Under each wing of our aircraft hangs a boom with two lift rotors. Its front M8 bolt needs a metal block inside the wing. Two per aircraft make 80 a year.

Datum: the bolt's axis, upright, at the top of a 20 mm round metal pad on the boom. The block stands on this pad. The bolt's 14 mm spacer rests on the block 38.5 mm above the pad. Two aluminium ribs stand fore and aft beside the bolt, 20.2 mm apart, and take the load. The lower skin crosses about 3 mm above the pad and has a 33 mm round hole there. Cable bushes reach to 17 mm behind the axis. The upper skin is 40 mm above the pad at its lowest.

The bolt clamps with 10 kN. One rotor at full thrust, with the other stopped, pushes up with 1,150 N.

The block must pass 10 kN of clamping straight from spacer to pad, so nothing softer than metal may lie in that path. I mill it from 6061: 20 mm wide for the space between the ribs with a glue line on each side, 38.5 mm high and 30 mm long.

The length gives bond area. About 1,000 mm² of each side lies against a rib, so the rotor's 1,150 N shears the two glue lines with 0.6 MPa. It also stays 2 mm clear of the cable bushes.

A 30 x 20 mm foot would be 36 mm across its corners and foul the skin's 33 mm hole. The lowest 14 mm therefore taper to a 20 x 20 mm sole, about 30 mm across corners at the skin. On the round pad the clamping pressure is 10,000 / 257 = 39 MPa; under the 14 mm spacer it is 10,000 / 97 = 103 MPa. The bolt hole is 8.5 mm, drilled in a jig.

CAD program (build123d, mm):

```python
"""Front hardpoint."""

import cmath
import math
from functools import cache
from build123d import *

HALF_SPAN, TIP_PLATE = 2591, 4
ROOT, TIP = (147, 186, -356), (HALF_SPAN - TIP_PLATE, 44, -270)  # y, leading edge, trailing edge
WING_Z, INCIDENCE, DIHEDRAL = 290, 1.5, 1.3
WING_SKIN = 0.8
WING_EDGE = 2
UPPER = (0.19, [(0.49, -2.5, 550), (0.255, 8.5, 280), (0.11, 25, 120), (0.03, 51, 38), (0, 90, 13)])
LOWER = (0.035, [(0.095, 9, 130), (0.027, 33, 28), (0, 90, 4.5)])
BOOM_Y, HARDPOINT = 875, 20
BOOM_BOLTS, BOLT_SLEEVE = {"front": (112, 348, 334), "rear": (-205, 323, 323)}, (8.5, 14)  # x, under the head, hardpoint's seat; the spacer's bore and outside
HARDPOINT_LONG = 30
SOLE = (20, 14)
SOLE_Z = 295.5
UP = (Align.CENTER, Align.CENTER, Align.MIN)
CUT = Mode.SUBTRACT
SIDES = (1, -1)  # left, right


def tan(degrees):
    return math.tan(math.radians(degrees))


def steps(a, b, n):
    return [a + (b - a) * k / n for k in range(n + 1)]


def boss(places, d, a, b, mode=Mode.ADD):
    """A round from z = a to z = b of each place."""
    with Locations(*[at * Pos(0, 0, min(a, b)) for at in places]):
        Cylinder(d / 2, abs(b - a), align=UP, mode=mode)


def bore(places, d, a, b):
    boss(places, d, a, b, CUT)


def prism(plane, corners, a, b, r=0, mode=Mode.ADD):
    """A polygon on that plane, from a to b along its normal."""
    with BuildSketch(plane.offset(min(a, b))) as plan:
        Polygon(*(corners if sum(p[0] * q[1] - p[1] * q[0] for p, q in zip(corners, corners[1:] + corners[:1])) > 0 else corners[::-1]), align=None)
        if r:
            fillet(plan.vertices(), r)
    extrude(plan.sketch, abs(b - a), dir=plane.z_dir, mode=mode)


def chord_at(y, root=ROOT, tip=TIP):
    part = (abs(y) - root[0]) / (tip[0] - root[0])
    return tuple(a + (b - a) * part for a, b in zip(root[1:], tip[1:]))


def foil_section(shape, edge, root=ROOT, tip=TIP):
    """One side of an aerofoil at y, from the rounded trailing edge to the nose. u is x, v is the height off the chord."""
    def at(y):
        (slope, curves), (nose, tail) = shape, chord_at(y, root, tip)
        here, way = complex(tail + edge, edge), cmath.rect(1, math.atan(slope))
        points = [(complex(tail, 0), 1j), (here, way)]
        for part, fall, r in curves:
            here += way * (nose - part * (nose - tail) - here.real) / way.real
            turn = cmath.phase(way) + math.radians(fall)
            centre = here - way * r * (math.tan(turn / 2) + 1j)
            points += [(centre + 1j * r * heading, heading) for heading in (way * cmath.rect(1, -a) for a in steps(0, turn, math.ceil(turn / 0.3)))]
            way = points[-1][1]
        return points + [(complex(nose, 0), way)]
    return at


wing_section = {1: foil_section(UPPER, WING_EDGE), -1: foil_section(LOWER, WING_EDGE)}


def inset(section, s, wall, thick=0):
    """The section at s, moved in by a wall that is measured square to the skin; a plate of that thickness then fits inside."""
    out = []
    for (p, way), (a, _), (b, _) in zip(section(s), section(s - 0.5), section(s + 0.5)):
        inward = way * -1j
        slope = abs(((b - a) * inward.conjugate()).real)
        out.append((p + inward * (wall * min(math.hypot(1, slope), 2) + slope * thick / 2), way))
    return [(complex(p.real, 0) if k in (0, len(out) - 1) else p, way) for k, (p, way) in enumerate(out)]


def height_at(points, u):
    """v of a half section at u."""
    (a, p), (b, q) = next((m, n) for m, n in zip(points, points[1:]) if m[0].real <= u <= n[0].real)
    h = b.real - a.real
    t = (u - a.real) / h
    return (1 + 2 * t) * (1 - t) ** 2 * a.imag + t * t * (3 - 2 * t) * b.imag + h * t * (1 - t) * ((1 - t) * p.imag / p.real - t * q.imag / q.real)


def wing_height(x, y, up, wall=0):
    return up * height_at(inset(wing_section[up], y, wall), x)


CHORD = Pos(0, 0, WING_Z) * Rot(0, -INCIDENCE, 0)


def rise(y):
    return abs(y) * tan(DIHEDRAL)


def relieve(y, thick, up, x0, x1, wall, mode=Mode.ADD):
    """What a flat piece at y loses to lie that deep under the skin, from x0 to x1."""
    line = [(x, up * min(up * wing_height(x, y + k * thick / 2, up, wall) for k in SIDES)) for x in steps(x0, x1, 10)]
    with BuildSketch() as beyond:
        with BuildLine():
            Spline(*line) if up > 0 else Line(line[0], line[-1])
            Polyline(line[-1], (x1, up * 90), (x0, up * 90), line[0])
        make_face()
    extrude(beyond.sketch, thick, dir=(0, 0, 1), mode=mode)


@cache
def make_hardpoint(which):
    """Between the boom ribs: x forward, y up from the wing's chord, z to the right. The bolt clamps it on the boom's pad.
    The brief's datum, on the bolt's axis at the pad's top, lies at x = 112.1, y = -17.3, z = 10; the axis leans 1.5 degrees forward of y."""
    bolt, high, half = hardpoint_bolt(which), BOOM_BOLTS[which][2] - SOLE_Z, HARDPOINT_LONG / 2
    side = [(SOLE[0] / 2, -high), (half, SOLE[1] - high), (half, 0)]
    with BuildPart() as point:
        prism(Plane(Pos(bolt.position.X, bolt.position.Y) * Rot(0, 0, -INCIDENCE)), side + [(-x, y) for x, y in side[::-1]], 0, HARDPOINT)
        relieve(BOOM_Y, HARDPOINT, 1, bolt.position.X - half - 1, bolt.position.X + half + 1, WING_SKIN + 0.5, CUT)
        bore([bolt], BOLT_SLEEVE[0], 1, -60)
    return point.part


def rib_place(y, thick, s):
    """A flat piece, upright across the wing at y."""
    return CHORD * Pos(0, s * y + thick / 2, rise(y)) * Rot(90, 0, 0)


def hardpoint_bolt(which):
    x, _, seat = BOOM_BOLTS[which]
    return rib_place(BOOM_Y, HARDPOINT, 1).inverse() * Pos(x, BOOM_Y, seat)


result = make_hardpoint('front')
```
